Each side of our delivery robot has a rocker with a drive wheel at the front and a castor at the rear. It swings from −9 to +10 degrees about a cross pin. Design the piece that joins rocker and pin.

Datum: the pin's axis, at the rocker's middle. The rocker is a steel channel 44 mm wide. Its 4 mm web lies flat, underside 55 above the datum, and can be drilled to suit you. The 12 mm pin turns in two flanged bushes, 14 outside and 12 long, with flanges 20 × 1. A bent fork, 46 wide inside and not very exact, holds the pin.

Standing loads are 220 N at the wheel, 100 ahead and 55 outboard, and 120 N at the castor, 95 behind. Double them for shocks. Stay within 16 behind the axis, where the castor sweeps, and 18 below it. Indoor use; 6,000 a year.

The wheel's load sits 55 mm outboard, so the bushes resist twist as well as weight: 220 N × 55 mm is 12 N m, or 24 with shocks. I therefore put them at the two ends of a 43.2 mm wide block. Their centres are 31 mm apart and take the twist as about 780 N each. With both flanges the stack is 45.2 mm, which leaves 0.8 mm of play for the fork's scatter.

The block is 70 mm high, from the web to 15 below the axis, with 8 mm of metal under the bore. It is 40 mm long but set 8 mm forward, so it ends 12 behind the axis, clear of the castor.

It is sawn from 6061-T6 bar. Both ends are faced and the 14 mm bore is reamed right through, so the bushes line up; 0.5 mm lead-ins start them. Four M6 threads, 15 mm deep, take screws through the web.

The model, in CadQuery:

```python
"""Pivot block."""

import cadquery as cq

WEB_Z = 55
BUSH_D = 14
PIVOT_BLOCK_W = 43.2
PIVOT_BLOCK_L = 40
PIVOT_BLOCK_TOE = -15
FORK_Y = -8
PIVOT_BLOCK_TAP = (15, 19)

block = (
    cq.Workplane("XY", origin=(0, FORK_Y, PIVOT_BLOCK_TOE))
    .box(
        PIVOT_BLOCK_W,
        PIVOT_BLOCK_L,
        WEB_Z - PIVOT_BLOCK_TOE,
        centered=(True, True, False),
    )
    .faces(">X")
    .workplane(origin=(0, 0, 0))
    .hole(BUSH_D)
    .edges("%CIRCLE")
    .chamfer(0.5)
    .faces(">Z")
    .workplane(origin=(0, FORK_Y, 0))
    .rarray(2 * 8.5, 2 * 13, 2, 2)
    .cboreHole(5, 6, *PIVOT_BLOCK_TAP)
)

result = block
```
